- Toothed side plate of a gripper's passive finger. It makes this finger mirror the driven one, from shut to 40° open.
- Datum: this finger's pivot; x away from the other finger, y outward from the hand's mid-plane, z up.
- Mating sector: pivot at x = −20, 16 teeth to the full circle, module 1.25, 28° pressure angle, tip radius 11.125 mm, teeth from y = 18.5 to 23.5. With the fingers shut, one of its teeth points straight at this pivot.
- Pivot: a fixed bush, 5.95 mm across from y = 18.2 to 21.7, then an 8 mm flange, 1.5 mm thick.
- Fingertip: its leg's face lies at y = 18.5. A 2 mm dowel at x = 4.3, z = −19.2 stands out of it by 2.5 mm; a 2.2 mm countersunk screw enters at x = 3.5, z = −24.5.
- Tooth load 12.5 N, or 25 N if the finger is caught, with the gripper's servo limited to 0.25 N m of its 1.5 N m.
- Play at the pivot costs tooth contact.
- 40 a year, indoors.

Only 40° of travel is needed, so five teeth do the work and the rest of the rim stays plain. The teeth are short stubs with rounded roots, because a printed tooth fails in bending. At 12.5 N, acting 2.2 mm above a root 2.37 mm thick and 5 mm wide, the stress is 6 MPa. A caught finger doubles it to 12 MPa.

PETG, printed flat in fine layers, puts each tooth's outline within the layer, so bending does not peel layers apart. Printed holes are not true enough for the mesh. The pivot is therefore reamed to 6.0 mm, 0.05 mm over its bush, and the dowel hole to 2.02 mm.

A counterbore 8.5 mm across sinks the bush's flange and leaves 3 mm of plate turning on the shank. Below the teeth the plate runs down to a round knuckle of 4.5 mm radius. There the screw clamps the fingertip, and the dowel keeps it from turning.

The model, in CadQuery:

```python
"""Idle sector A. The origin is the pivot, but x and y run against the brief's: +x points to the other finger, +y to the hand's mid-plane."""

import math
import cadquery as cq

COMPACT_HORN = 18.5
RUN_PLAY = 0.3
CLEAR = {2: 2.4, 2.2: 2.5, 3: 3.4, 5: 5.5}
CSK_D = 4.4
MODULE, TEETH, BACKLASH, SECTOR_T = 1.25, 16, 0.3, 5
PRESSURE_ANGLE, ROOT_ROUND = 28, 0.4
PITCH_R = MODULE * TEETH / 2
TIP_R, ROOT_R = PITCH_R + 0.9 * MODULE, PITCH_R - 1.08 * MODULE
JAW_SCREW, KNUCKLE_R, KNUCKLE_GRIP = (3.5, -24.5), 4.5, 3.5
JAW_PIN = (4.3, -19.2)
PIN_OUT = 2.5
PIN_SLIDE = 2.02
PIN_ROOM = 0.6
IDLE_BORE = 6                                    # on the bush
BUSH_L = 3.5
BUSH_FLANGE_D = 8
BUSH_FLANGE_ROOM, BUSH_SHOULDER = BUSH_FLANGE_D + 0.5, BUSH_L - 0.2


def polar(radius, degrees):
    return radius * math.cos(math.radians(degrees)), radius * math.sin(math.radians(degrees))


def tooth(turn):
    """One involute tooth that points at this angle from +x."""
    base = PITCH_R * math.cos(math.radians(PRESSURE_ANGLE))
    involute = lambda r: math.tan(a := math.acos(base / r)) - a
    half = lambda r: math.degrees((math.pi * MODULE - BACKLASH) / (4 * PITCH_R) + involute(PITCH_R) - involute(r))
    low = ROOT_R + 0.7 * ROOT_ROUND
    radii, spread = [low + (TIP_R - low) * k / 4 for k in range(5)], half(low) + math.degrees(ROOT_ROUND / ROOT_R)
    flanks = [cq.Edge.makeSpline([cq.Vector(*polar(r, turn + s * half(r))) for r in radii]) for s in (-1, 1)]
    roots = [
        cq.Edge.makeTangentArc(flank.startPoint(), flank.tangentAt(0) * -1, cq.Vector(*polar(ROOT_R - 0.02, turn + s * spread)))
        for s, flank in zip((-1, 1), flanks)
    ]
    tip = cq.Edge.makeLine(flanks[0].endPoint(), flanks[1].endPoint())
    foot = cq.Edge.makeLine(roots[0].endPoint(), roots[1].endPoint())
    return cq.Wire.assembleEdges([flanks[0], tip, flanks[1], roots[1], foot, roots[0]])


def level(height):
    """A workplane this far out from the sector's inner face, looking outward."""
    return cq.Workplane("XZ", origin=(0, -COMPACT_HORN - height, 0))


step = 360 / TEETH
turns = [180 - step * (k + 0.5) for k in range(-1, 4)]
x, z = JAW_SCREW
back_start, rim_end = turns[-1] - step * 0.75, turns[-1] - step * 0.6
knuckle = [(x + dx, z + dz) for dx, dz in (polar(KNUCKLE_R, a) for a in (-10, -95, -180))]

teeth = cq.Sketch()
for turn in turns:
    teeth = teeth.face(tooth(turn))

plate = (
    level(0)
    .moveTo(*polar(TIP_R, back_start))
    .threePointArc(polar(TIP_R, (back_start - 5) / 2), polar(TIP_R, -5))
    .lineTo(*knuckle[0])
    .threePointArc(knuckle[1], knuckle[2])
    .spline([(x - KNUCKLE_R - 0.3, -14), polar(ROOT_R, 232)], tangents=[(0, 1), (-1, 0.7)], includeCurrent=True)
    .threePointArc(polar(ROOT_R, (232 + rim_end) / 2), polar(ROOT_R, rim_end))
    .close()
    .extrude(SECTOR_T)
    .union(level(0).placeSketch(teeth).extrude(SECTOR_T))
)

# jaw pin, blind from the inner face
plate = plate.copyWorkplane(level(0)).pushPoints([JAW_PIN]).circle(PIN_SLIDE / 2).cutBlind(PIN_OUT + PIN_ROOM)

# jaw screw, its head sunk below the outer face
plate = plate.copyWorkplane(level(KNUCKLE_GRIP)).pushPoints([JAW_SCREW]).circle(CSK_D / 2).cutBlind(SECTOR_T - KNUCKLE_GRIP)
plate = plate.copyWorkplane(level(KNUCKLE_GRIP)).pushPoints([JAW_SCREW]).cskHole(CLEAR[2.2], CSK_D, 90)

# pivot bore, with room for the bush's flange
plate = (
    plate.copyWorkplane(level(SECTOR_T))
    .pushPoints([(0, 0)])
    .cboreHole(IDLE_BORE, BUSH_FLANGE_ROOM, SECTOR_T + RUN_PLAY - BUSH_SHOULDER)
)

# the idle finger mirrors the driven one
result = plate.mirror("YZ")
```
